The inner half of a toy robot's right thigh hangs on a 5 mm hip shaft and swings 12° each way. Datum: the shaft's axis in the thigh's joint plane. The hip block's end is 16.4 mm inboard. A second fixed 5 mm shaft crosses 17 mm ahead and carries a link, 7 mm wide and 8.6 mm thick at its eye; this shaft must stop the swing. A 4.4 mm ball, 9.5 mm behind and 13 mm inboard, couples the two legs. Two 1 mm wires with a small plug enter 6 mm ahead and 11.5 mm up, and run down to the boot. The knee's axis is 67 mm below; the boot's knuckle reaches 14 mm inboard, 20.5 mm behind this axis and 8 mm above it, and has an 8.4 mm bore on this side. The outer half has screw posts at the knee, at 7 mm behind and 14 mm down, and at 4.5 mm behind and 10 mm up. One leg may carry 7 N. Make 100,000 yearly.

Most of this half's work is done by openings in its inner wall. An arc slot 5.3 mm wide, 17 mm from the hip, passes the second shaft, and its ends stop the swing at 12°. Behind the hip, a window 4.6 mm high and 6 mm long takes the ball: close in height, to pass on the motion, but free lengthwise for the ball's arc. An 8 x 5 mm window admits the plug.

The hip bearing is a boss that ends 0.1 mm from the block, with a lead-in for the shaft. Below it, a notched rib keeps the link's eye in line while the leg is slid on, and keeps the wires away from it.

At the knee, the 8.2 mm screw well itself is the pivot, so no pin is needed. Four fins brace it and keep the knuckle central with 0.2 mm to spare. The shell is ABS with 2 mm walls, and every feature draws sideways.

CAD program (CadQuery, mm):

```python
"""Right thigh inner. The robot faces -y, and z is up. The joint plane is x = 0, and the hip shaft's axis lies at y = 6, z = 0.
The left thigh's half is drawn first, with inboard at -x, and then mirrored, so that inboard is +x in the result."""

import math
import cadquery as cq

HIP_Z = 164
KNEE_Z = 97
LEG_X = 41
LEG_Y = 6
STRIDE = 12
WALL = 2
RIB = 1.3
DRAFT, LEAN, END_DRAFT = 0.7, 2, 1  # ribs and bosses, shell sides, shell ends
PLAY = 0.2  # between mouldings that run on each other
CLEAR_D, WELL_D, WELL_BORE, WELL_FLOOR = 2.9, 8.2, 5.6, 2.8
STUB_D, STUB_H = 4.2, 1.2  # each post pilots in its well
DEEP = 50  # reaches through any half shell
LEAD_D = 1
LINK_GAP = 17
ROCKER_ARM = 9.5
SHAFT_D = 5
LINK_Y, ROCKER_Y = LEG_Y - LINK_GAP, LEG_Y + ROCKER_ARM  # the body's weight lies between link and thigh, and takes up the play of both
BLOCK_X = 24.6
ROCKER_BALL = 4.4
LEAD_V = 11.5  # where the foot's lead crosses from pelvis to thigh
LINK_HUB = 8.6
LINK_W = 7
THIGH = ((-73, -26, 26, 21, 20.5, 2.9), (-50, -27, 26, 20.3, 21, 2.9), (-36, -27, 25.3, 19.4, 20.5, 2.8), (-26, -27, 25, 18.6, 18.5, 2.8), (-18, -26.7, 25, 18, 16.2, 2.9), (-10, -26, 24.7, 17.5, 15.8, 3),
         (0, -24.5, 24, 16.9, 15.8, 3.1), (10, -21, 20.5, 15.5, 15.2, 2.9), (16, -15.7, 15, 12.5, 12.8, 2.6), (20, -8.5, 8, 7.3, 7.8, 2.2), (21.5, -2.5, 2.5, 2.5, 2.7, 2))
HIP, KNEE = (LEG_Y, 0), (LEG_Y, KNEE_Z - HIP_Z)
THIGH_SCREWS = (KNEE, (13, -14), (10.5, 10))  # the first is the knee's pivot
KNEE_DISC_D, KNEE_DISC_H = 23, 24.5
GUIDE_V, LEAD_Y = -11, -2.2  # the rib that guides link and lead, and the lead's way down the leg
KNEE_NOSE_H = 14


def tan(angle):
    return math.tan(math.radians(angle))


def polar(radius, angle, start=(0, 0)):
    return start[0] + radius * math.cos(math.radians(angle)), start[1] + radius * math.sin(math.radians(angle))


def slab(u0, u1, v0, v1, h0, h1):
    """A drafted extrusion: the rectangle at x = h0, growing by the draft on its way to h1."""
    wide, high, more = u1 - u0, v1 - v0, 2 * abs(h1 - h0) * tan(DRAFT)
    return (
        cq.Workplane("YZ", origin=(h0, (u0 + u1) / 2, (v0 + v1) / 2))
        .rect(wide, high)
        .workplane(offset=h1 - h0)
        .rect(wide + more, high + more)
        .loft(ruled=True)
    )


def peg(spot, d, h0, h1, draft=DRAFT):
    """A drafted cylinder: d across at x = h0, growing by the draft on its way to h1."""
    foot, long = cq.Plane((h0, *spot), (0, 1, 0.7), (h1 - h0, 0, 0)), abs(h1 - h0)
    return cq.Workplane(obj=cq.Solid.makeCone(d / 2, d / 2 + long * tan(draft), long).moved(cq.Location(foot)))


def spun(corners, spot, turn=0):
    """Corners (radius, height) revolved about the inboard axis through the spot."""
    plane = cq.Plane((0, *spot), (0, *polar(1, turn)), (0, *polar(1, turn + 90)))
    return cq.Workplane(plane).polyline(corners).close().revolve(360, (0, 0), (0, 1))


def running(steps):
    """The running total of steps, from 0."""
    run = [0]
    for step in steps:
        run.append(run[-1] + step)
    return run


def spaced(rows, run, count):
    """Rows at count even steps along a chain of rows, whose running length is run."""
    out = []
    for s in (run[-1] * k / count for k in range(count + 1)):
        k = next((i for i, r in enumerate(run) if r > s), len(run) - 1)
        out.append([p + (q - p) * (s - run[k - 1]) / (run[k] - run[k - 1]) for p, q in zip(rows[k - 1], rows[k])])
    return out


def eased(rows):
    """Close rows on curves that pass through the given ones and never overshoot them."""
    steps = [math.hypot(b[0] - a[0], max(abs(q - p) for p, q in zip(a[1:5], b[1:5]))) for a, b in zip(rows, rows[1:])]
    rates = [[(q - p) / h for p, q in zip(a, b)] for a, b, h in zip(rows, rows[1:], steps)]
    slopes = [rates[0], *([2 * p * q / (p + q) if p * q > 0 else 0 for p, q in zip(a, b)] for a, b in zip(rates, rates[1:])), rates[-1]]
    out = []
    for k, h in enumerate(steps):
        for t in (i / round(h * 5) for i in range(round(h * 5))):
            out.append([(1 + 2 * t) * (1 - t) ** 2 * a + t * (1 - t) ** 2 * h * p + t * t * (3 - 2 * t) * b + t * t * (t - 1) * h * q for a, b, p, q in zip(rows[k], rows[k + 1], slopes[k], slopes[k + 1])])
    return [*out, list(rows[-1])]


def stations(rows, wall):
    """Evenly spaced rows of the surface that lies a wall's thickness inside the given one."""
    close = eased(rows)
    if wall:
        low, high = close[0][0], close[-1][0] - wall
        top = min(close, key=lambda r: abs(r[0] - high))
        inner = []
        for r in (close[0], *(r for r in close if low + 0.02 < r[0] < high - 0.02), [high, *top[1:]]):
            near = [(q, math.sqrt(wall ** 2 - (q[0] - r[0]) ** 2)) for q in close if abs(q[0] - r[0]) < wall]
            inner.append([r[0], *(way * min(way * q[i] - t for q, t in near) for i, way in ((1, -1), (2, 1), (3, 1), (4, 1))), r[5]])
        close = [r for r in inner if min((r[2] - r[1]) / 2, r[3], r[4]) > 1.5]
        close = [[close[0][0] - 7, *close[0][1:]], *close]
    run = running(math.hypot(b[0] - a[0], max(abs(q - p) for p, q in zip(a[1:5], b[1:5]))) for a, b in zip(close, close[1:]))
    return spaced(close, run, min(max(round(run[-1] / 3.6), 10), 26))


def arch(row, past, lean):
    """Points (u, h) over one half of a section, which is a superellipse that leans in by the draft."""
    _, u0, u1, _, high, n = row
    middle, half, power = (u0 + u1) / 2, (u1 - u0) / 2, 2 / n
    inward = min(tan(lean) * high, 0.5 * half)
    fine = [(u1 + past * inward / high, -past)]
    for k in range(201):
        c, s = math.cos(k * math.pi / 200), math.sin(k * math.pi / 200) * (0 < k < 200)
        fine.append((middle + (half - inward * s ** power) * math.copysign(abs(c) ** power, c), high * s ** power))
    fine.append((u0 - past * inward / high, -past))
    run = running(math.dist(a, b) for a, b in zip(fine, fine[1:]))
    speed = run[-1] / 16 / math.hypot(inward, high)
    return spaced(fine, run, 16), [(-inward * speed, way * high * speed) for way in (1, -1)]


def body(rows, wall=0):
    """A smooth loft through rows, a wall's thickness inside them: the half on the inboard side of the parting plane and a little past it."""
    laid, wires = stations(rows, wall), []
    for k, row in enumerate(laid):
        t = (row[0] - laid[0][0]) / (laid[-1][0] - laid[0][0])
        shear = tan(END_DRAFT) * (1 - 2 * t)
        before, after = laid[max(k - 1, 0)], laid[min(k + 1, len(laid) - 1)]
        steep = min(math.hypot(1, max(abs(after[i] - before[i]) for i in (1, 2)) / (after[0] - before[0])), 2)
        spots, tangents = arch(row, 0.5 + 0.2 * wall, LEAN * steep)
        points = [cq.Vector(-h, u, row[0] + shear * h) for u, h in spots]
        curve = cq.Edge.makeSpline(points, [cq.Vector(-h, u, shear * h) for u, h in tangents], parameters=list(range(17)), scale=False)
        wires.append(cq.Wire.assembleEdges([curve, cq.Edge.makeLine(points[-1], points[0])]))
    return cq.Workplane(obj=cq.Solid.makeLoft(wires))


def well_hole(spot):
    seat, hole, bore = STUB_D / 2 + 0.08, CLEAR_D / 2, WELL_BORE / 2
    corners = (0, -1), (seat, -1), (seat, STUB_H), (hole, STUB_H), (hole, WELL_FLOOR), (bore, WELL_FLOOR), (bore + DEEP * tan(DRAFT), DEEP), (0, DEEP)
    return spun(corners, spot, turn=35)


def lead_in(spot, d, h, way, size=0.6):
    """A countersink in the mouth of a bore; way is the side of h that is open."""
    return peg(spot, d - 0.1, h - way * size, h + way * 0.05, 45)


def disc(spot, d, h0, h1, wall=0):
    """A joint's round boss, or the room in it."""
    r = d / 2 - wall
    return spun(((0, h0 - wall), (r, h0 - wall), (r - 0.3, h1 - wall - 1), (r - 1, h1 - wall), (0, h1 - wall)), spot, turn=25)


def button(spot, d, h):
    """The ringed button that inner halves carry in place of a cap."""
    r = d / 2
    return spun(((0, h - 0.5), (r * 0.72, h - 0.5), (r * 0.62, h + 1.8), (r * 0.45, h + 1.8), (r * 0.38, h + 1), (0, h + 1)), spot)


def knee_window():
    """The opening behind the knee, which the boot's knuckle swings in"""
    return slab(LEG_Y + 12, 40, -80, KNEE[1] + 14, -(KNEE_NOSE_H + 0.6), 1)


def link_guide():
    """A rib whose notches hold the link's upper eye in line for its shaft, and the foot's lead clear of it"""
    sweep = LINK_GAP * (1 - math.cos(math.radians(STRIDE)))
    front, back, floor = LINK_Y - LINK_W / 2 - 0.1, LINK_Y + LINK_W / 2 + sweep + 0.1, LINK_HUB / 2
    notch = [(0.3, front - 1.5), (-1.2, front - 0.1), (-floor, front), (-floor, back), (-1.2, back + 0.1), (0.3, back + 1.5)]
    return (
        slab(-DEEP, LEAD_Y + 3.5, GUIDE_V - RIB / 2, GUIDE_V + RIB / 2, 0, -DEEP)
        .cut(cq.Workplane("XY", origin=(0, 0, GUIDE_V)).polyline(notch).close().extrude(2, both=True))
        .cut(slab(LEAD_Y - 1.15 * LEAD_D, LEAD_Y + 1.15 * LEAD_D, GUIDE_V - 2, GUIDE_V + 2, -7, 1))
    )


def stride_slot():
    """The arc that the link's shaft swings in"""
    swing = STRIDE - math.degrees(0.15 / LINK_GAP)
    r = (SHAFT_D + 0.3) / 2
    low, high = 180 + swing, 180 - swing
    return (
        cq.Workplane("YZ", origin=(-8, *HIP))
        .moveTo(*polar(LINK_GAP + r, high))
        .threePointArc((-LINK_GAP - r, 0), polar(LINK_GAP + r, low))
        .threePointArc(polar(r, low + 90, polar(LINK_GAP, low)), polar(LINK_GAP - r, low))  # its ends stop the stride
        .threePointArc((-LINK_GAP + r, 0), polar(LINK_GAP - r, high))
        .threePointArc(polar(r, high - 90, polar(LINK_GAP, high)), polar(LINK_GAP + r, high))
        .close()
        .extrude(-11)
    )


def thigh():
    hip_face = BLOCK_X + PLAY / 2 - LEG_X
    half = (
        body(THIGH)
        .union(disc(KNEE, KNEE_DISC_D, KNEE_NOSE_H + 0.6, KNEE_DISC_H))
        .union(button(KNEE, KNEE_DISC_D, KNEE_DISC_H))
        .union(peg(HIP, SHAFT_D + 4, hip_face, -13, 3))
    )

    room = body(THIGH, WALL).union(disc(KNEE, KNEE_DISC_D, 8, KNEE_DISC_H, WALL))
    for spot in THIGH_SCREWS:
        room = room.cut(peg(spot, WELL_D, 0, -DEEP))
    fin = slab(KNEE[0] + 2, KNEE[0] + 7, KNEE[1] - RIB / 2, KNEE[1] + RIB / 2, -(KNEE_NOSE_H + PLAY), -DEEP)
    for turn in range(45, 360, 90):  # these brace the knee's pivot and keep the boot's knuckle central
        room = room.cut(fin.rotate((0, *KNEE), (1, *KNEE), turn))
    sleeve = peg(HIP, SHAFT_D + 3.2, -10, -DEEP)
    room = room.cut(sleeve).cut(link_guide())

    half = (
        half.cut(room)
        .cut(knee_window())
        .cut(peg(HIP, SHAFT_D + 0.3, -9, -20, -0.55))
        .cut(lead_in(HIP, SHAFT_D + 0.2, hip_face, -1))
    )

    rocker_hole = (
        cq.Workplane("YZ", origin=(-8, ROCKER_Y + 0.1, 0))
        .rect(ROCKER_BALL + 1.6, ROCKER_BALL + PLAY)
        .extrude(-11)
        .edges("|X")
        .fillet(0.8)
    )
    lead_hole = (  # wide enough for the lead's plug
        cq.Workplane("YZ", origin=(-8, 0, LEAD_V - 0.5))
        .rect(8, 5)
        .extrude(-11)
        .edges("|X")
        .fillet(1)
    )
    half = half.cut(stride_slot()).cut(rocker_hole).cut(lead_hole)

    # trimmed at the parting plane
    half = half.cut(cq.Workplane("YZ").rect(300, 300).extrude(20))
    for spot in THIGH_SCREWS:
        half = half.cut(well_hole(spot))
    return half


left = thigh()

result = left.mirror("YZ")
```
